- Job: holds a loose square nut behind a 19 inch rack rail, so that a screw can be driven from the front.
- Rail: 9.5 mm square hole, 1.7 to 2.5 mm thick. The nearest hole above or below is 12.7 mm away and may be filled too.
- Nut: 11.2 mm square, 4.5 mm thick, corner radius 1.2 mm, back edges chamfered. It goes in after the cage is finished, must float at least 0.25 mm each way from the middle, and must not spin or fall out.
- Screw: 4.83 mm thread on the hole's axis, passing out at the back.
- An equipment ear is clamped against the front. Hold it no more than 0.6 mm off the rail.
- Loads: 2.6 kN clamp from nut to rail; 2.5 N m tightening torque.
- Fitted and removed from behind by finger, under 40 N; stays in place unscrewed.
- Indoors, some damp; black.
- 2,000,000 a year.

One strip has to be both spring and box, so I fold it from 0.4 mm C67S in a progressive die and harden it after bending. It is then phosphated and oiled, since electroplating can leave hydrogen in a hard spring.

Two legs carry shoulders behind the rail, necks in the hole and flat hooks in front. The hooks span 11.9 mm, so each leg gives 1.2 mm to pass, at an estimated 25 N. Strip of 0.5 mm would need nearly twice that. The base, cut by a 7 mm hole, does most of the bending.

The neck roots are 8.8 mm long, which leaves 0.35 mm up and down; their 12° lean presses them on the hole's sides. A throat of about 2.55 mm takes the thickest rail. Thinner rails let the first tightening set the hooks permanently.

Four short tabs close the open sides, 11.8 mm apart inside, so the nut floats 0.3 mm there. Over them the cage is 12.6 mm high, which clears its nearest neighbour by 0.1 mm when centred.

CAD program (CadQuery, mm):

```python
"""Cage, drawn free: z runs along the hole's axis, from 0 at the back of the base toward the front.

In the rack x runs up and down; the legs stand at +y and -y, the tabs at +x and -x.
"""

from math import atan2, copysign, cos, radians, sin, tan
import cadquery as cq

STRIP = 0.4
BEND_R = 0.6  # 1.5 thicknesses, the least that the strip bears
BASE_W = 12.6  # over the tabs, and over the walls' feet, which end the nut's float
CAGE_HOLE = 7
WALL_L = 8.8  # kept up to the necks' roots, which centre the cage in the 9.5 square hole of EIA-310
WALL_H = 5.8
WALL_LEAN = 5  # room for the legs to be pinched beside the nut
SHOULDER_SLOPE = 2  # low, so that it springs back after the screw has pressed it flat on the rail
NECK_W = 9  # over the necks' roots
NECK_LEAN = 12  # the hole's front edges press each neck in by 0.2 to 0.6, with 2.5 to 8 N
NECK_H = 2.9  # takes a rail of 1.7 to 2.5; under 2.3 the first tightening settles the hooks onto the rail
HOOK_W = 11.9  # short enough to pass straight through the hole when pinched
HOOK_L = 6.4
HOOK_RISE = 3
TAPER_AT, TAPER_L = 1, 1.3  # along the neck, where it narrows from root to hook
TAB_W = 2.4
TAB_H = 2.7
STUB_W = 2
STUB_L = 12.2  # over both stubs of the strip's carrier
STUB_STEP = 0.4
RELIEF = 0.5  # the notches beside the stubs deepen toward the tabs, to free their bends
NOTCH_R = 0.3
BEND_OUT = BEND_R + STRIP
BASE_FLAT = BASE_W / 2 - BEND_OUT  # from the middle to where the bends begin
TAB_Y = BASE_FLAT - TAB_W / 2


def leg_line():
    """Corners (y, z) of the strip's middle: base, wall, shoulder, neck and hook."""
    foot, neck = (BASE_W - STRIP) / 2, (NECK_W - STRIP) / 2
    wall = foot + (WALL_H - STRIP / 2) * tan(radians(WALL_LEAN))
    root = WALL_H + (wall - neck) * tan(radians(SHOULDER_SLOPE))
    hook = neck + NECK_H * tan(radians(NECK_LEAN))
    return [(0, STRIP / 2), (foot, STRIP / 2), (wall, WALL_H), (neck, root),
            (hook, root + NECK_H), (HOOK_W / 2, root + NECK_H + (HOOK_W / 2 - hook) * tan(radians(HOOK_RISE)))]


def tab_line():
    """Corners (x, z) of the strip's middle: base and tab."""
    side = (BASE_W - STRIP) / 2
    return [(0, STRIP / 2), (side, STRIP / 2), (side, TAB_H)]


def beside(point, heading, distance):
    """The point at a distance to the left of a heading."""
    return point[0] - distance * sin(heading), point[1] + distance * cos(heading)


def bent_strip(workplane, corners):
    """Outline of the strip, up its left side and back down its right."""
    headings = [atan2(q[1] - p[1], q[0] - p[0]) for p, q in zip(corners, corners[1:])]

    def bends(side):
        arcs = []
        for corner, a, b in zip(corners[1:], headings, headings[1:]):
            middle = (a + b) / 2
            radius = copysign(BEND_R + STRIP / 2, b - a)
            centre = beside(corner, middle, radius / cos((b - a) / 2))
            arcs.append([beside(centre, heading, side - radius) for heading in (a, middle, b)])
        return arcs

    outline = workplane.moveTo(*beside(corners[0], headings[0], STRIP / 2))
    for start, middle, end in bends(STRIP / 2):
        outline = outline.lineTo(*start).threePointArc(middle, end)
    outline = outline.lineTo(*beside(corners[-1], headings[-1], STRIP / 2))
    outline = outline.lineTo(*beside(corners[-1], headings[-1], -STRIP / 2))
    for start, middle, end in reversed(bends(-STRIP / 2)):
        outline = outline.lineTo(*end).threePointArc(middle, start)
    return outline.lineTo(*beside(corners[0], headings[0], -STRIP / 2)).close()


def notch_line():
    """Corners (x, y) of the base's edge, from a stub's root to a tab's root."""
    return [(STUB_L / 2 - STUB_STEP, STUB_W / 2), (BASE_FLAT - RELIEF, BASE_FLAT - TAB_W)]


# leg, which narrows along its neck
leg = bent_strip(cq.Workplane("YZ"), leg_line()).extrude(WALL_L / 2, both=True)
neck_plane = cq.Plane(origin=(0, *leg_line()[3]), xDir=(1, 0, 0), normal=(0, -1, tan(radians(NECK_LEAN))))
taper = (
    cq.Workplane(neck_plane)
    .polyline([(WALL_L / 2, TAPER_AT), (WALL_L / 2, 2 * NECK_H), (HOOK_L / 2, 2 * NECK_H), (HOOK_L / 2, TAPER_AT + TAPER_L)])
    .close()
    .extrude(NECK_H, both=True)
)
leg = leg.cut(taper).cut(taper.mirror("YZ"))

# a tab on each open side
tab = bent_strip(cq.Workplane("XZ", origin=(0, TAB_Y, 0)), tab_line()).extrude(TAB_W / 2, both=True)

# base, with the carrier's stubs and a notch on each side of them; it is the legs' main spring
base = (
    cq.Workplane("XY")
    .polyline([(0, 0), (STUB_L / 2, 0), (STUB_L / 2, STUB_W / 2), *notch_line(),
               (BASE_FLAT, BASE_FLAT - TAB_W), (BASE_FLAT, BASE_FLAT), (0, BASE_FLAT)])
    .close()
    .extrude(STRIP)
)
for corner in notch_line():
    base = base.edges(cq.selectors.NearestToPointSelector((*corner, STRIP / 2))).fillet(NOTCH_R)

# both sides, then the other half
sides = base.union(tab).mirror("YZ", union=True)
cage = leg.union(sides).mirror("XZ", union=True)
cage = cage.cut(cq.Workplane("XY").circle(CAGE_HOLE / 2).extrude(STRIP))

result = cage
```
